A single-acting air cylinder with a 12 mm bore needs its piston. Take the bore's floor, where the piston rests at home, as zero.

- Air enters through 5 mm side ports centred at 3 mm and must reach the piston's rear at once, from either side.
- The seal is a lip cup, 9 x 12 x 2.1 mm, and must stay ahead of the ports.
- A split guide strip, 2.5 mm wide and 1.55 mm thick, carries up to 105 N sideways. No metal may touch the bore.
- The rod's shoulder bears on the front at 11.5 mm. Its 3.98 mm spigot passes through, with anaerobic sealant in the gap to keep the air in, and the tip is spread afterwards; it must not touch the floor.
- A return spring of 8.4 mm inside diameter seats at 10 mm.
- At full stroke an 8 mm bronze sleeve stops the piston.
- Pressure 0.6 MPa, moving mass low, 6,000 a year.

I turn it from 6061-T6, which is light, and anodise it. Lands, both grooves and the hole come from one chucking, so they run true to each other.

The lands are 11.7 mm across and stay 0.15 mm clear of the bore. Only the strip and the seal touch it. At the rear an 8.5 mm boss, 2.1 mm long, keeps a ring-shaped space open between the two ports while the piston rests on the floor.

The strip's groove starts at 3 mm, 8.9 mm in diameter and 2.65 mm wide. The seal's groove starts at 6.5 mm, 1 mm past the ports' edge, and is 9 mm in diameter and 2.5 mm wide.

An 8 mm hub, 1.5 mm long, centres the spring and meets the stop sleeve. The 4 mm hole opens at the rear into a countersink 6.4 mm wide, where the spread tip of the spigot lies below the surface.

The part in build123d (millimetres):

```python
"""Piston."""

from build123d import *

LEAD_IN = 0.3
BORE = 12
PISTON_D, PISTON_L = BORE - 0.3, 11.5  # only the wear ring and the seal touch the bore
PISTON_BOSS_D, PISTON_BOSS_L = 8.5, 2.1  # the boss leaves a ring of room that both ports open into
HUB_D, PISTON_HUB_L = 8, 1.5  # the piston's hub and the collar's sleeve centre the spring
WEAR_GROOVE_D, WEAR_GROOVE_W, WEAR_GROOVE_FROM = 8.9, 2.65, 3  # for a 2.5 x 1.55 guide strip, ISO 10766
SEAL_GROOVE_D, SEAL_GROOVE_W, SEAL_GROOVE_FROM = 9, 2.5, 6.5  # for a 9 x 12 x 2.1 cup seal
SPIGOT_BORE = 4
SWAGE_H = 1
SWAGE_SUNK = 0.2


def half_section(points):
    """The half section (radius, z) of a round piece."""
    with BuildSketch(Plane.XZ, mode=Mode.PRIVATE) as section:
        with BuildLine():
            Polyline(*points, close=True)
        make_face()
    return section.sketch


def piston_outline():
    """The outside (radius, z) from the rear boss to the hub, without the two grooves."""
    boss, hub, rim, front = PISTON_BOSS_D / 2, HUB_D / 2, PISTON_D / 2, PISTON_L - PISTON_HUB_L
    return [(boss - LEAD_IN, 0), (boss, LEAD_IN), (boss, PISTON_BOSS_L), (rim - LEAD_IN, PISTON_BOSS_L), (rim, PISTON_BOSS_L + LEAD_IN),
            (rim, front - LEAD_IN), (rim - LEAD_IN, front), (hub, front), (hub, PISTON_L - LEAD_IN), (hub - LEAD_IN, PISTON_L)]


hole, sink = SPIGOT_BORE / 2, SWAGE_H + SWAGE_SUNK
outline = half_section([*piston_outline(), (hole + LEAD_IN, PISTON_L), (hole, PISTON_L - LEAD_IN), (hole, sink), (hole + sink, 0)])
with BuildPart() as piston:
    revolve(outline, Axis.Z)
    for start, root_d, width in ((WEAR_GROOVE_FROM, WEAR_GROOVE_D, WEAR_GROOVE_W), (SEAL_GROOVE_FROM, SEAL_GROOVE_D, SEAL_GROOVE_W)):
        with BuildSketch(Plane.XY.offset(start)):
            Circle(BORE / 2)
            Circle(root_d / 2, mode=Mode.SUBTRACT)
        extrude(amount=width, mode=Mode.SUBTRACT)

result = piston.part
```
